This is the right wing's inner section on a small electric aircraft with a lift-rotor boom under each wing. Datum: the leading edge at the root joint; x outboard, y aft, z up, in mm.

1. Wing section NACA 4412, chord 258, 2.9° nose up, between joints at x 0 and 316. An end frame takes 2.5 at each joint.
2. Two spars pass right through: 12.8 diameter at y 76, z 5.5, and 10.7 at y 163, z 1. They carry the bending.
3. Boom seats enter from below round both spars at x 231; their feet, at z −13.5, are 45 spanwise by 20.
4. A 60 x 42 circuit board, centred at x 162, y 120 with its upper face at z 3, is serviced from below. Its leads come from a root connector at y 120, z 4, and go on down into the boom at x 231 and out to the servo. A screwed cover, 124 x 64 x 1.5, lies below it, centred at x 158, y 120 with its lower face at z −10.
5. At the outer joint a servo box, 17.4 high and 34 deep with its mouth 1.2 inside the joint, reaches from 25 ahead of y 204 to 16.5 behind it. Beyond a depth of 17 it reaches only 11 behind.
6. Lift is about 37 N at 3 g. The boom's two rotors, 333 ahead of the main spar and 357 behind it, push up with as much as 28 N each; one alone twists the wing with about 10 N m. Glass-fibre tape, wound round the foam from x 9 to 216, stiffens it against that; from x 95 on it is cut away underneath, between y 64 and 175, to leave the board's cover free. Build 1,000 a year.

With the spars taking the bending, this piece has to hold shape, bond to them and, with the tape round it, resist the boom's twist. I mould it solid in bead foam: there is no inner skin to join, and the main spar gets about 265 mm of glue length in its 12.9 mm bore, besides the boom seat. The trailing edge is 3 mm thick, because beads do not fill a thinner one.

The board's pocket, 137 x 44 mm, lies between the spars and leaves at least 11 mm of foam above it, except at two sockets for the board's studs and where the cable way from the root connector runs in, which leaves about 10 mm. A shallow recess round three sides of its mouth takes a cover; the outer 23 mm stays open for the leads into the boom. This pocket, the boom seats' pockets and the servo lead's groove all open downward, along the mould's pull. Slides form the spar bores and the connector's room from the ends. Where the servo lead's groove passes under the rear spar, its roof comes down from z −6 to z −7.5, which leaves 3.1 mm of foam between them. At z −6 it would be only 1.6 mm, which the beads will not fill. The groove is still about 4 mm deep there, and the lead lies flat in it.

At y 204 the wing is only about 16 mm thick and the box is 17.4, so the notch goes right through. It is stepped, narrower where the servo's body lies.

The part in CadQuery (millimetres):

```python
"""Right inner wing, drawn as a left one and mirrored at the end.

It lies on the aircraft's datum: x toward the left wing, y aft, z up.
The brief's origin is at (-134, 352, 204) here, and the brief's x runs toward -x.
"""

import math
import cadquery as cq

HALF_SPAN = 1090
ROOT_X, JOINT_X = 134, 450  # the two wing joints
LE_Y, LE_Z, CHORD, INCIDENCE = 352, 204, 258, 2.9
TIP_LE_Y, TIP_LE_Z, TIP_CHORD, TIP_INCIDENCE = 358, 205, 190, 0
WING_THICK, WING_CAMBER = 0.12, 0.04  # NACA 4412
TRAILING_EDGE = 3  # the least that the foam fills
BOOM_X = 365
WEB = 2.5
GLUE = 0.05
SPARS = ((428, 209.5, 12.8, 15.3, 750), (515, 205, 10.7, 13.3, 570))  # y, z and diameter of each spar; the last two values are not used here
PLUG_Y = 472
PLUG_Z = 208
AILERON_HINGE = ((JOINT_X, 556), (895, 536))
SERVO_BACK = 1.2  # mouth of the servo box behind the joint
SERVO_EARS = (-20.3, 8.3)
SERVO_EAR_Z, SERVO_FOOT = -15.5, -32
SERVO_BOX = (-25, 16.5, 8.7)  # ends along the chord, half height
STUD = (6, 9, 1.75)  # plastic screw stud: outside, length, pilot hole
STUD_FLANGE, STUD_WINGS = (26, 8, 2), (24, 1.6)  # they hold 0.55 N m in the foam, and the screw is set with 0.2
SEAT_Z, SEAT_SIZE = 190.5, (45, 20)
POCKET_X, POCKET_Y, POCKET_ROOF = (240, 377), (450, 494), 209  # junction board pocket
WING_COVER, WING_COVER_Z = ((230, 354), (440, 504)), 194
WING_COVER_STUDS = [(x, y) for x in (245, 327) for y in (444, 500)]
WING_BOARD_X = 296
WING_BOARD_HOLES = (-12, 12)
LEAD_GROOVE = 408


def between(a, b, t):
    return a + (b - a) * t


def foil_line(s, thick, camber):
    """Camber and half thickness of a four-digit section at the share s of its chord."""
    rise = camber * ((0.8 * s - s * s) / 0.16 if s < 0.4 else (0.2 + 0.8 * s - s * s) / 0.36)
    return rise, 5 * thick * (0.2969 * math.sqrt(s) - 0.126 * s - 0.3516 * s ** 2 + 0.2843 * s ** 3 - 0.1036 * s ** 4)


def foil_points(lead, height, chord, incidence):
    """(aft, up) from the upper trailing edge round the nose to the lower one."""
    tilt = math.radians(incidence)
    points = []
    for k in range(-12, 13):
        turn = k * math.pi / 12
        s = 1 - math.cos(turn / 2)
        rise, half = foil_line(s, WING_THICK, WING_CAMBER)
        aft, up = s * chord, rise * chord - math.copysign(half * chord + s * TRAILING_EDGE / 2, turn)
        points.append((lead + aft * math.cos(tilt) + up * math.sin(tilt),
                       height - aft * math.sin(tilt) + up * math.cos(tilt)))
    return points


def wing_station(x):
    """Leading edge, its height, chord and incidence at x."""
    t = max(x - JOINT_X, 0) / (HALF_SPAN - JOINT_X)
    return between(LE_Y, TIP_LE_Y, t), between(LE_Z, TIP_LE_Z, t), between(CHORD, TIP_CHORD, t), between(INCIDENCE, TIP_INCIDENCE, t)


def wing_heights(x, y):
    """Heights of the wing's underside, middle and top."""
    lead, height, chord, incidence = wing_station(x)
    s = min(max((y - lead) / chord, 0), 1)
    rise, half = foil_line(s, WING_THICK, WING_CAMBER)
    mid, half = height + rise * chord - (y - lead) * math.tan(math.radians(incidence)), half * chord + s * TRAILING_EDGE / 2
    return mid - half, mid, mid + half


def servo_plane():
    """A servo and its surface: z along the hinge, away from the servo; x toward the trailing edge."""
    a, b = (cq.Vector(x, y, wing_heights(x, y)[1]) for x, y in AILERON_HINGE)
    along, chord = (b - a).normalized(), cq.Vector(0, 30, wing_heights(JOINT_X, a.y + 30)[1] - a.z)
    return cq.Plane(a - along * SERVO_BACK, xDir=chord - along * chord.dot(along), normal=along)


WING_BOARD_Z = POCKET_ROOF - STUD_FLANGE[2]  # it lies on the flanges of its studs, which are glued flat to the pocket's roof


def slab(xs, ys, zs, corner=0.0, along="|Z"):
    """A block between three pairs of limits, with round corners about one axis."""
    block = cq.Workplane("XY", origin=(min(xs), min(ys), min(zs))).box(
        *(abs(b - a) for a, b in (xs, ys, zs)), centered=False)
    return block.edges(along).fillet(corner) if corner else block


def stud_shape(grow=0.0):
    """A post that rises from a flange at its mouth, on z = 0, with two wings along x."""
    (d, length, _), (long, wide, thick), (span, blade) = STUD, STUD_FLANGE, STUD_WINGS
    wings = (
        cq.Workplane("XY", origin=(0, 0, thick))
        .rect(span + 2 * grow, blade + 2 * grow)
        .workplane(offset=length - thick)
        .rect(0.85 * span + 2 * grow, 0.85 * blade + 2 * grow)
        .loft()
    )
    post = cq.Solid.makeCone(d / 2 + grow, d / 2 - 0.12 + grow, length)
    flange = cq.Workplane("XY").slot2D(long + 2 * grow, wide + 2 * grow).extrude(thick)
    return wings.union(post).union(flange)


def both(half):
    return -half, half


def inner_wing_pockets():
    """Pockets that open downward in the left inner wing."""
    seats = [seat(spar, 0.2, 10) for spar in SPARS]
    (x0, x1), (y0, y1) = WING_COVER
    lead = LEAD_GROOVE
    stud = stud_shape(GLUE)
    return [*seats,
            slab(POCKET_X, POCKET_Y, (180, POCKET_ROOF), 4),
            slab((x0 - 0.3, x1 + 0.3), (y0 - 0.3, y1 + 0.3), (180, WING_COVER_Z + 1.5), 3),
            *[stud.translate((x, y, WING_COVER_Z + 1.5)) for x, y in WING_COVER_STUDS],
            *[stud.translate((WING_BOARD_X, PLUG_Y + y, WING_BOARD_Z)) for y in WING_BOARD_HOLES],
            slab((POCKET_X[1] - 5, lead + 5), (POCKET_Y[1] - 12, POCKET_Y[1] - 2), (180, 198)),  # groove for the servo lead
            slab((lead - 4, lead + 2), (POCKET_Y[1] - 10, 545), (180, 196.5)),  # lower where it passes under the rear spar: the beads fill the 3.1 between them
            slab((lead - 4, lead + 10), (534, 552), (180, 203), 3)]


def seat(spar, grow=0.0, below=0.0):
    """A boom seat, with its foot on SEAT_Z."""
    high, half, top = spar[1] - SEAT_Z, SEAT_SIZE[1] / 2 + grow, spar[2] / 2 + 2.4 + grow
    length = SEAT_SIZE[0] + 2 * grow
    return (
        cq.Workplane("YZ", origin=(BOOM_X - length / 2, spar[0], SEAT_Z))
        .polyline([(-half, -below), (half, -below), (top - 0.02, high), (0.02 - top, high)])
        .close()
        .extrude(length)
        .moveTo(0, high)
        .circle(top)
        .extrude(length)
    )


section = foil_points(*wing_station(ROOT_X))
wing = (
    cq.Workplane("YZ", origin=(ROOT_X + WEB, 0, 0))
    .spline(section, parameters=list(range(len(section))))
    .close()
    .extrude(JOINT_X - ROOT_X - 2 * WEB)
)
for y, z, d, _, _ in SPARS:
    wing = wing.cut(cq.Workplane("YZ", origin=(ROOT_X, y, z)).circle(d / 2 + GLUE).extrude(JOINT_X))
wing = wing.cut(slab((ROOT_X, ROOT_X + 26), (PLUG_Y - 21, PLUG_Y + 21), (PLUG_Z - 8, PLUG_Z + 8), 3, "|X"))  # room for the plug
wing = wing.cut(slab((ROOT_X, POCKET_X[0] + 6), (PLUG_Y - 13, PLUG_Y + 13), (198.5, 211.5), 3, "|X"))  # cable way
for pocket in inner_wing_pockets():
    wing = wing.cut(pocket)
front, back, _ = SERVO_BOX
for end, foot in ((back, SERVO_EAR_Z - 1.5), (SERVO_EARS[1] + 3, SERVO_FOOT - 2)):  # stepped notch for the servo box
    notch = slab((front - 0.15, end + 0.15), both(25), (foot - 0.15, 5))
    wing = wing.cut(notch.val().moved(cq.Location(servo_plane())))

result = wing.mirror("YZ", (0, 0, 0))
```
